Four of these hold up a block of battery cells in a spacecraft; one craft is built a year.

Measure heights from the top of the case's floor. The floor is held to the part by an M4 screw from below, which enters by 10 mm. Two plates that grip the cells, each 8 mm thick with an 8.2 mm hole for the part, must sit at 6 to 14 mm and at 52 to 60 mm. They are bonded to the cells, so the block can only move as a whole. A circuit board lies at 70 mm and is clamped there by an M4 screw from above, which enters by 6.6 mm.

The nearest cell is 18.4 mm in diameter, with its axis 15.6 mm from the part's. The battery weighs 2.5 kg and sees 15 g in any direction. Assume that nothing steadies the upper end.

The shape follows from the two plates. Between them the pillar is 10 mm in diameter, from 14 to 52 mm up, and beyond them 8 mm. The two shoulders face outward, one under the upper plate and one over the lower. As the plates are bonded to the cells, the block is trapped both ways without a nut. The 10 mm part passes the nearest cell with 1.4 mm to spare.

A quarter of the load is 92 N. Acting midway between the plates, 33 mm up, it bends the foot with 3.0 N·m. The 8 mm end, bored for its M4, has a section modulus of 47 mm³, so it sees 65 MPa, a quarter of the yield of 6061-T6. Aluminium is enough.

It is turned from bright bar to 70 mm length. Both ends have 12 mm of M4 thread, more than either screw needs, and a 0.4 mm chamfer to enter the plates.

The part in OpenSCAD (millimetres):

```openscad
// Battery pillar.

$fn = 96;

PITCH = [[2, 0.4], [3, 0.5], [4, 0.7], [5, 0.8], [6, 1], [8, 1.25]];
HOLDER_T = 8;
HOLDER_Z = [12, 58];
PILLAR_D = 10;
PILLAR_END_D = 8;
PILLAR_TOP = 76;
PILLAR_THREAD = 12;
CASE_BASE_T = 6;
CHAMFER = 0.4;
eps = 0.01;

function core(d) = round((d - lookup(d, PITCH) + 0.01) * 10) / 10;

// A blind hole is drilled three pitches deeper than its thread.
function core_depth(d, thread) = thread + 3 * lookup(d, PITCH);

// Goes down from z = 0.
module tapped(d, thread) {
    translate([0, 0, -thread])
        cylinder(d = d, h = thread + eps);
    translate([0, 0, -core_depth(d, thread)])
        cylinder(d = core(d), h = core_depth(d, thread));
}

module chamfered_cylinder(d, h, c) {
    hull() {
        cylinder(d = d - 2 * c, h = h);
        translate([0, 0, c])
            cylinder(d = d, h = h - 2 * c);
    }
}

length = PILLAR_TOP - CASE_BASE_T;
low = HOLDER_Z[0] + HOLDER_T - CASE_BASE_T;
high = HOLDER_Z[1] - CASE_BASE_T;

difference() {
    union() {
        chamfered_cylinder(PILLAR_END_D, length, CHAMFER);
        translate([0, 0, low])
            cylinder(d = PILLAR_D, h = high - low);
    }
    rotate([180, 0, 0])
        tapped(4, PILLAR_THREAD);
    translate([0, 0, length])
        tapped(4, PILLAR_THREAD);
}
```
